Background: a work stand slides 2,800 mm along the floor and pulls the end of its cable chain with it. The chain lies in a floor duct. This part links the stand to the chain. The datum is the middle of the chain's end block, at the level of its top.

- End block: 80 along the travel, 20 across, with two M6 threads at ±25 along the travel.
- Stand's foot: a 20 thick steel plate. Its edge runs parallel to the travel, 24.5 away, and its underside is level with the datum.
- Duct: its wall and lid stay at least 8 below the datum.
- The chain must come off without moving the stand.
- Loads: 200 N along the travel, and a person's foot, 1,000 N.
- 24 a year.

The foot's underside and the chain block's top are level, so a flat plate welded to the foot's edge reaches over the block with no bend. It is laser-cut S235, 80 x 34.5 x 8, and ends flush with the block's far side.

Two 6.6 holes at ±25 pass M6 screws from above. The chain comes off by taking them out, while the stand stays where it is.

The chain's 200 N is negligible on an 80 mm wide plate. A person stepping on it decides the thickness: 1,000 N at the outer edge gives 1,000 x 34.5 / 853 = 40 MPa at the weld. With at least 8 mm of air over the duct, it slides its whole way without touching.

The model, in build123d:

```python
"""Stand tow. Reaches from the far foot over the duct's slot; the origin is over the chain's moving end"""

from collections import namedtuple
from build123d import *

Chain = namedtuple("Chain", "w h r pitch wall bar lugs screw lower upper")
CLEAR = {3: 3.4, 4: 4.5, 5: 5.5, 6: 6.6, 8: 9, 10: 11, 12: 13.5, 16: 17.5, 20: 22}  # ISO 273 clearance holes
SLEEPER_Y = (-560, 820)
STAND_Y = -1680
STAND_FOOT = (550, 200, 20)
FLOOR_RAIL_Y = 760
STAND_SHIFT = 2800
S_CHAIN = Chain(72, 35, 105, 50, 6, 4, 36, 5, 60, 60 + STAND_SHIFT / 2)  # lies on its side in a covered duct behind the far floor rail
DUCT_T = 3
DUCT_Y = SLEEPER_Y[0] - 2
STAND_TOW = (80, 20, 8)
STAND_TOW_SCREWS = 50
S_FIXED_Y = DUCT_Y - 2 * DUCT_T - S_CHAIN.h / 2
S_MOVING_Y = S_FIXED_Y - 2 * S_CHAIN.r
UP = (0, 0, 1)
IN = (1, 0, 0)
OUT = (-1, 0, 0)
BACK = (0, 1, 0)
HANG = (Align.CENTER, Align.CENTER, Align.MAX)


def face(x=0, y=0, z=0, up=UP, along=None):
    """A work plane through a point; its normal is up."""
    return Plane((x, y, z), along or (BACK if up in (IN, OUT) else IN), up)


def two(dx, dy, x=0, y=0):
    return [(x - dx / 2, y - dy / 2), (x + dx / 2, y + dy / 2)]


def drill(plane, points, d, depth):
    """Holes into the part that is being built."""
    with Locations(plane), Locations(*points):
        Cylinder(d / 2, depth, align=HANG, mode=Mode.SUBTRACT)


l, w, t = STAND_TOW
with BuildPart() as tow:
    with Locations((0, w / 2)):
        Box(l, S_MOVING_Y + w / 2 - STAND_Y - FLOOR_RAIL_Y - STAND_FOOT[1] / 2, t, align=(Align.CENTER, Align.MAX, Align.MIN))
    drill(face(z=t), two(STAND_TOW_SCREWS, 0), CLEAR[6], t)

result = tow.part
```
